Each panel of a drone's tail is made of two thin carbon-lined shells, and its rear is open where the control surface hinges. Something has to close that opening, so that the panel becomes a stiff box. The opening is a constant section between two end fittings 493 mm apart. Taking the panel's rear edge as datum, the shells' inner faces are 8.7 mm apart there and 9.55 mm apart 5 mm further forward, equally about the middle. The closing piece must not stand out behind the edge, because the control surface swings just behind it. The surface passes on about 10 N of air load. Everything is bonded with epoxy. Eighty panels are built each year.

A straight strip with a constant section can be sawn from stock, with two bevelled faces and no tool. Spruce is light, glues well and has its grain along the length.

I make it 5 mm thick, which gives each shell a glue face of 5 x 492 = 2,460 mm². The 10 N from the control surface is negligible on that. The strip weighs about 10 g.

Its height is 9.5 mm at the front and 8.6 mm at the rear. The bevels match the shells' slopes and leave about 0.03 mm at each face for the epoxy. The rear face is flush with the shells' edge, clear of the control surface. The length of 492.4 mm leaves 0.3 mm at each fitting.

CAD program (CadQuery, mm):

```python
"""Tail web. x runs along the panel, y aft, and z = 0 is midway between the shells.
The panel's rear edge lies at y = 1112.5; the trailing edge, at y = 1164, is the control surface's."""

import cadquery as cq

BOND = 0.15  # the strip's faces lie this far inside the section's line; the shells take 0.12 of it, and the epoxy 0.03
SEAM = 0.3  # gap at each end fitting
RIM = 0.09
SURFACE_CHORD = 50
HINGE_GAP = 1.5
TAIL_TE = 1164
TAIL_UPPER = ((0, 0), (1.2, 1.4), (4, 2.5), (10, 3.6), (20, 4.4), (32, 4.6), (46, 4.2), (62, 3.23))
TAIL_LOWER = tuple((s, -h) for s, h in TAIL_UPPER)
APEX_U = 62
CORNER_U = 555
TAIL_WEB = 5
TAIL_FOIL = (TAIL_UPPER, TAIL_LOWER)
TAIL_SLOPES = [abs(t[-1][1]) / (100 - t[-1][0]) for t in TAIL_FOIL]
HINGE_Y = -SURFACE_CHORD - HINGE_GAP


def web_section(slopes, y, thick):
    """Between the plies of both shells, from y before the trailing edge."""
    return [(v, side * (RIM - slope * v - BOND)) for side, slope, vs in ((1, slopes[0], (y, y + thick)), (-1, slopes[1], (y + thick, y))) for v in vs]


TAIL_SKIN_US = (APEX_U + SEAM, CORNER_U - SEAM)
TAIL_WEB_SECTION = [(TAIL_TE + y, z) for y, z in web_section(TAIL_SLOPES, HINGE_Y - TAIL_WEB, TAIL_WEB)]


def make_tail_web():
    return (
        cq.Workplane("YZ")
        .workplane(offset=TAIL_SKIN_US[0])
        .polyline(TAIL_WEB_SECTION)
        .close()
        .extrude(TAIL_SKIN_US[1] - TAIL_SKIN_US[0])
    )


result = make_tail_web()
```
